One housing design is to serve both ends of a crusher's rotor, 600 a year, on steel pads 250 x 54 mm whose tops lie 69 mm below the shaft's axis and which have M16 threads 101 mm, and 10 mm reamed holes 66 mm, either side of it, the latter 8 mm outward of the pad's middle. It takes a 110 x 27 mm bearing, fixed at the front and free to float 1.5 mm each way at the rear, a 60 x 80 x 8 mm seal on the rotor's side, and on the outer side a 146 mm cap with three 6.6 mm holes on a 128 mm circle and a 109.9 mm spigot, 14.5 mm long at the front and 11.5 mm at the rear. A knife's blow can lift the front housing with 6.0 kN, dust is constant, and grease must reach a groove round the middle of the bearing.

Barrel, pedestal and foot make one compact body, and at 600 a year a pattern for grey iron pays. The mould parts at the inner face, and the sides taper by 1° from there.

The bearing's seat is 41.5 mm deep. That is the bearing's 27 mm plus the front cap's 14.5 mm, so this cap meets the bearing but doesn't yet clamp it: a 27 mm bearing may be up to 0.12 mm narrower. Shims between spigot and bearing, 0.05 mm thicker than the gap measured at assembly, must clamp it. The shorter rear spigot leaves 3 mm in all for floating. Only the caps and these shims differ.

The seal's seat lies behind the bearing's, and both open to the outer face. They are turned in one chucking and so run true to each other. The barrel is 150 mm across, 148 at the outer face, which leaves 19 mm of wall there for the M6 threads.

The foot is 248 mm long and 27 mm high. Under the 6.0 kN, each bolt takes 3 kN at 30 mm from the pedestal: 90 N m, or 14 MPa. Two dowel holes bring the housing back to its place after a bearing change. A nipple on top feeds the groove through a 4 mm hole.

CAD program (OpenSCAD, mm):

```openscad
// Bearing housing, drawn about the shaft's axis: the outer face lies on z = 0, and y is up.

$fn = 180;
eps = 0.01;

SIDES = [-1, 1];
LEAD_IN = 0.7;  // where a seal or a bearing enters
LEAD_IN_L = 2;
COARSE = [[4, 0.7], [5, 0.8], [6, 1], [8, 1.25], [10, 1.5], [12, 1.75], [16, 2]];  // ISO 261 pitches
DECK_Z = 550;
PAD_T = 16;
DOWEL_D = 10;
DOWEL_DEPTH = 19;
DOWEL_X = 66;  // from the middle of a pad
DOWEL_OUT = 8;
DOWELS = [for (way = SIDES) [way * DOWEL_X, DOWEL_OUT]];
AXIS_Z = 635;
BEARING_D = 110;
HOUSING_W = 56;
HOUSING_D = 150;
FOOT_L = 248;
FOOT_H = 27;
FOOT_BOLT_X = 101;
PEDESTAL_W = 142;
PEDESTAL_ROOT_R = 8;
FOOT_CORNER_R = 3;
WAIST_R = 20;
SOLE = DECK_Z + PAD_T - AXIS_Z;
HOUSING_DRAFT = 1;
SOLE_STOCK = 4;
FOOT_HOLE = 18;
BOLT_SEAT_D = 34;
BOLT_SEAT_H = 25;
NIPPLE_SEAT_D = 14;
NIPPLE_SEAT_R = 72.5;
NIPPLE_THREAD = [6, 8];
GREASE_WAY_D = 4;
SEAT_DEPTH = 41.5;
ABUTMENT_D = 98;
CAP_PCD = 128;
CAP_SCREW_ANGLE = 77;
CAP_THREAD = [6, 16];
SEAL_D = 80;
SEAL_WALL = 3;
HOUSING_EYE_D = 70;
CAGE_ROOM = 2;  // beside the bearing


// Points along an arc; first = 1 leaves out its starting point.
function arc(centre, r, from, to, first = 0) =
    let (steps = ceil($fn * abs(to - from) / 360))
    [for (i = [first:steps])
        let (a = from + (to - from) * i / steps)
        centre + r * [cos(a), sin(a)]];

// The casting's outline, drawn in by inset on every side.
function housing_outline(inset) =
    let (
        low = SOLE - SOLE_STOCK,
        top = SOLE + FOOT_H,
        waist_x = PEDESTAL_W / 2 + WAIST_R,
        waist_y = -sqrt(pow(HOUSING_D / 2 + WAIST_R, 2) - pow(waist_x, 2)),
        waist_angle = atan2(waist_y, waist_x),
        half = concat(
            [[FOOT_L / 2 - inset, low + inset]],
            arc([FOOT_L / 2 - FOOT_CORNER_R, top - FOOT_CORNER_R], FOOT_CORNER_R - inset, 0, 90),
            arc([PEDESTAL_W / 2 + PEDESTAL_ROOT_R, top + PEDESTAL_ROOT_R], PEDESTAL_ROOT_R + inset, 270, 180),
            arc([waist_x, waist_y], WAIST_R + inset, 180, 180 + waist_angle),
            arc([0, 0], HOUSING_D / 2 - inset, waist_angle, 90, first = 1)
        )
    )
    concat(half, [for (i = [len(half) - 2:-1:0]) [-half[i][0], half[i][1]]]);

// Its draft rises from the inner face, where the mould parts.
module housing_casting(width) {
    inner = housing_outline(0);
    outer = housing_outline(width * tan(HOUSING_DRAFT));
    n = len(inner);
    polyhedron(
        points = concat(
            [for (p = inner) [p[0], p[1], -HOUSING_W]],
            [for (p = outer) [p[0], p[1], width - HOUSING_W]]
        ),
        faces = concat(
            [[for (i = [0:n - 1]) i]],
            [[for (i = [n - 1:-1:0]) n + i]],
            [for (i = [0:n - 1]) let (j = (i + 1) % n) [i, n + i, n + j, j]]
        ),
        convexity = 6
    );
}

// A hole down from the origin.
module hole(d, depth) {
    translate([0, 0, -depth]) cylinder(d = d, h = depth + eps);
}

module tapped_hole(d, length) {
    pitch = lookup(d, COARSE);
    hole(d, length);
    hole(round((d - pitch) * 10) / 10, length + 3 * pitch);
}

// The outline of a seat with its lead-in.
function bore_seat(d, mouth, floor) = [
    [d / 2 + LEAD_IN, mouth],
    [d / 2, mouth + sign(floor - mouth) * LEAD_IN_L],
    [d / 2, floor]
];

// The H7 seat of the bearing and the H8 seat of the seal, both open to the outer face.
module housing_bore() {
    cage = -SEAT_DEPTH - CAGE_ROOM;
    wall = SEAL_WALL - HOUSING_W;
    eye = HOUSING_EYE_D / 2;
    rotate_extrude()
        polygon(concat(
            [[0, eps], [BEARING_D / 2 + LEAD_IN, eps]],
            bore_seat(BEARING_D, 0, -SEAT_DEPTH),
            [[ABUTMENT_D / 2, -SEAT_DEPTH], [ABUTMENT_D / 2, cage]],
            bore_seat(SEAL_D, cage, wall),
            [[eye, wall], [eye, -HOUSING_W - eps], [0, -HOUSING_W - eps]]
        ));
}

difference() {
    housing_casting(HOUSING_W);

    // the sole, machined flat
    translate([-FOOT_L, SOLE - HOUSING_D, -HOUSING_W - 1])
        cube([2 * FOOT_L, HOUSING_D, HOUSING_W + 2]);

    housing_bore();

    for (i = [0:2])
        rotate([0, 0, CAP_SCREW_ANGLE + i * 120])
            translate([CAP_PCD / 2, 0, 0])
                tapped_hole(CAP_THREAD[0], CAP_THREAD[1]);

    for (side = SIDES)
        translate([side * FOOT_BOLT_X, SOLE + BOLT_SEAT_H, -HOUSING_W / 2])
            rotate([-90, 0, 0]) {
                cylinder(d = BOLT_SEAT_D, h = FOOT_H);
                hole(FOOT_HOLE, BOLT_SEAT_H + 1);
            }

    for (dowel = DOWELS)
        translate([dowel[0], SOLE, dowel[1] - HOUSING_W / 2])
            rotate([90, 0, 0])
                hole(DOWEL_D, DOWEL_DEPTH);

    // the nipple's seat, and the way to the bearing's groove
    translate([0, NIPPLE_SEAT_R, -HOUSING_W / 2])
        rotate([-90, 0, 0]) {
            cylinder(d = NIPPLE_SEAT_D, h = HOUSING_D / 2 - NIPPLE_SEAT_R);
            tapped_hole(NIPPLE_THREAD[0], NIPPLE_THREAD[1]);
            hole(GREASE_WAY_D, NIPPLE_SEAT_R);
        }
}
```
